A welding cable ends in a coned adapter that must be pulled into the torch's live body with 6 kN, without turning the cable. Measure back from the body's rear end, which carries 9.5 mm of M20 × 1.5 outside thread. The adapter's head is 17.8 mm across and its rear shoulder lies at 4 mm; behind that the stem is 12 mm across, and a crimped ferrule begins at 8 mm. An insulating housing of 28.6 mm bore slides over everything afterwards. The joint is made at 25 N m with an ordinary spanner, and must come apart again for a cable change. 1,500 a year.

A 24 mm hexagon is the shape to start from. It measures 27.7 mm over the corners, so it passes into the 28.6 mm housing and fits a standard spanner. The nut is turned from C360 hexagon bar, all from the front: bored, undercut and threaded.

It is 17 mm long. The first 11 mm are threaded M20 × 1.5 and cover all the body's thread. A 3 mm undercut follows for the tool to run out, and then a 3 mm flange that bears on the adapter's shoulder.

That flange leaves 1 mm to the ferrule. With 6 kN on it, the shear round the 17.8 mm head is 6,000 / (π × 17.8 × 3) = 36 MPa. Its bore is 12.3 mm, so the nut turns freely on the stem while the cable stays still. Both ends are chamfered.

CAD program (CadQuery, mm):

```python
"""Union nut. Z = 0 is its front face, which lies 10 mm ahead of the body's rear end once tight; the nut runs back toward -Z."""

import math

import cadquery as cq

UNION_THREAD = 20
NUT_HEX, NUT_L, NUT_FLANGE, NUT_RELIEF_W = 24, 17, 3, 3
STEM_D = 12
NUT_FLOOR, NUT_BORE = NUT_L - NUT_FLANGE, STEM_D + 0.3
NUT_RELIEF = (UNION_THREAD + 0.2, NUT_FLOOR, NUT_RELIEF_W)
NUT_OUT = [(NUT_HEX - 0.5, 0), (NUT_HEX + 4, 1.3), (NUT_HEX + 4, NUT_L - 1.3), (NUT_HEX - 0.5, NUT_L)]
NUT_IN = [(UNION_THREAD, 0), (UNION_THREAD, NUT_FLOOR - NUT_RELIEF_W), (NUT_RELIEF[0], NUT_FLOOR - NUT_RELIEF_W), (NUT_RELIEF[0], NUT_FLOOR),
          (NUT_BORE + 2 * 0.3, NUT_FLOOR), (NUT_BORE, NUT_FLOOR + 0.3),
          (NUT_BORE, NUT_L - 0.3), (NUT_BORE + 2 * 0.3, NUT_L)]


def section(outside, bore):
    """Half section of a turned piece."""
    points = [(d / 2, -depth) for d, depth in outside + bore[::-1]]
    return cq.Workplane("XZ").polyline(points).close()


turned = section(NUT_OUT, NUT_IN).revolve(360, (0, 0), (0, 1))

nut = (
    cq.Workplane("XY")
    .polygon(6, NUT_HEX / math.cos(math.radians(30)))
    .extrude(-NUT_L)
    .intersect(turned)
)

result = nut
```
